A hollow robot drive has its motor behind its gear. This part holds the motor and aligns the two.

Datum: the face on which the gear sits, z = 0, gear toward +z.

- Gear: pilot Ø112, 2 mm long; twelve M6 screws on Ø136 go on into the robot's casting, which has a Ø116 bore for the motor. A Ø4 dowel at (−68, 0) sets the angle.
- Stator: Ø103.94 × 27 mm, 6.6 N·m peak. Its leads come out at the rear, at +x. Its heat must reach the casting.
- Front shaft bearing: Ø47 × 7 mm. The shaft must run within 0.02 mm of the gear's axis.
- Bearing retainer: Ø64.96 × 5 mm, three M3 on Ø56.
- Rear shield: spigot Ø103.96, 2 mm long, four M3 on Ø110. It holds the shaft's rear bearing, 35.5 mm behind the front one.
- The outer rim shows between two links and must carry the joint's zero mark.
- Two in each robot; 2,000 a year.

Alignment decides this part. The gear's pilot, the retainer's recess and the bearing's seat all open toward the front, so one chucking bores them all and their axes agree. The stator's bore is turned from the back. It also centres the shield, and so the shaft's rear bearing. The gear's wave generator sits 18 mm ahead of the front bearing, so half of the rear bearing's offset shows there: the spigot's play of 0.04 mm alone can cost 0.01 mm. So the housing is clocked on its front bearing's seat, to 0.01 mm, before that bore is turned.

I use 6061 bar: it carries heat well and turns fast. The stator is bonded in. At 6.6 N·m the bond sees 6,600 / (π × 104 × 27 × 52) = 0.014 MPa, so no key is needed. The can's wall is 5.9 mm, and its outside of 115.84 mm slides into the casting.

A flange, Ø160 × 9.5 mm, is clamped between gear and casting and leads the heat away. Its rim has two zero grooves, 0.7 mm deep, at ±90°. Behind the bearing a 1.5 mm land, open to Ø43.4, stops the outer ring. A notch, 12 mm wide and 10 mm deep, in the rear edge lets the leads out.

The model, in FreeCAD:

```python
"""Motor housing 40."""

import math
import FreeCAD as App
import Part
from FreeCAD import Vector

PITCH = 0.5  # M3
CLEAR = 6.6  # M6
DOWEL_SLIP = 4.02
LEAD_IN = 0.5
WIDE_PLAY = 0.16
BEARING_SLIP = 0.01

RECESS_H = 2.5
BEARING_W = 7
FRONT_BEARING = -13.5
WEB_Z = -15
STATOR_Z = -15.5
RETAINER_Z = FRONT_BEARING + BEARING_W
CAN_WALL = 6
NOTCH_W = 12
NOTCH_H = 10

pilot_d = 112
mount = (136, 12, 15)  # screw circle, number, angle of the first
adapter_d = 160
adapter_t = 9.5
stator_d = 104
stator_l = 27
shaft_d = 35

can_d = stator_d + 2 * CAN_WALL
bearing_d = shaft_d + 12
retainer_d = bearing_d + 18
abutment_d = bearing_d - 3.6
can_end = STATOR_Z - stator_l - 3
shield = (stator_d + CAN_WALL, 4, 45)
retainer = (bearing_d + 9, 3, 0)

MARK_DEPTH = 0.7
MARK_CUTTER = 2.5


def polar(r, angle, z=0):
    return Vector(r * math.cos(math.radians(angle)), r * math.sin(math.radians(angle)), z)


def ring(bolts, z=0):
    circle, count, first = bolts
    return [polar(circle / 2, first + 360 * k / count, z) for k in range(count)]


def eased(*points):
    """A closed outline. A third number breaks that corner with a chamfer."""
    out = []
    for before, here, after in zip(points[-1:] + points[:-1], points, points[1:] + points[:1]):
        if len(here) == 2:
            out.append(here)
            continue
        corner = Vector(here[0], here[1], 0)
        for other in (before, after):
            side = (Vector(other[0], other[1], 0) - corner).normalize()
            p = corner + side * here[2]
            out.append((p.x, p.y))
    return out


def turned(outline, angle=0):
    """Revolves a half section, drawn at the given angle around the axis."""
    points = [polar(r, angle, z) for r, z in outline]
    face = Part.Face(Part.makePolygon(points + points[:1]))
    return face.revolve(Vector(0, 0, 0), Vector(0, 0, 1), 360)


def tap(depth):
    """An M3 thread and the drill that goes ahead of the tap, down from the origin."""
    r, drill_r = 3 / 2, (3 - PITCH) / 2
    end = -depth - 2 * PITCH
    return turned([(0, 1), (r, 1), (r, -depth), (drill_r, -depth), (drill_r, end),
                   (0, end - drill_r * math.tan(math.radians(20)))])


# The gear's pilot, the retainer's recess and the bearing's seat all open to the front, and are bored in one chucking.
can = (can_d - WIDE_PLAY) / 2
stator = stator_d / 2
bearing = (bearing_d + BEARING_SLIP) / 2
recess = retainer_d / 2
land = abutment_d / 2

# The flange's seam lies in a zero groove
flange = turned(eased((pilot_d / 2, 0, LEAD_IN), (adapter_d / 2, 0, LEAD_IN),
                      (adapter_d / 2, -adapter_t, 0.3), (pilot_d / 2, -adapter_t)), 90)
body = turned(eased((can, -RECESS_H), (can, can_end, LEAD_IN),
                    (stator, can_end, LEAD_IN), (stator, STATOR_Z), (stator - 2, STATOR_Z), (stator - 2, WEB_Z),
                    (land, WEB_Z), (land, FRONT_BEARING), (bearing, FRONT_BEARING), (bearing, RETAINER_Z, LEAD_IN),
                    (recess, RETAINER_Z), (recess, -RECESS_H, LEAD_IN)))
part = flange.fuse(body)

# for the stator's leads
notch_l = 4 * CAN_WALL - 2
part = part.cut(Part.makeBox(notch_l, NOTCH_W, 2 * NOTCH_H,
                             Vector(can_d / 2 - notch_l / 2, -NOTCH_W / 2, can_end - NOTCH_H)))

# the zero grooves in the flange's rim
below = -adapter_t - 1
through = adapter_t + 2
mark_r = adapter_d / 2 - MARK_DEPTH + MARK_CUTTER / 2
tools = [Part.makeCylinder(MARK_CUTTER / 2, through, polar(mark_r, angle, below)) for angle in (90, -90)]

# From the gear's side
tools += [Part.makeCylinder(CLEAR / 2, through, p) for p in ring(mount, below)]
dowel = polar(mount[0] / 2, 180 + mount[2] - 180 / mount[1], below)
tools.append(Part.makeCylinder(DOWEL_SLIP / 2, through, dowel))
tools += [tap(6).translated(p) for p in ring(retainer, RETAINER_Z)]

# and from the back
back_tap = tap(7.5).rotated(Vector(0, 0, 0), Vector(1, 0, 0), 180)
tools += [back_tap.translated(p) for p in ring(shield, can_end)]

result = part.cut(tools).removeSplitter()
Part.show(result)
```
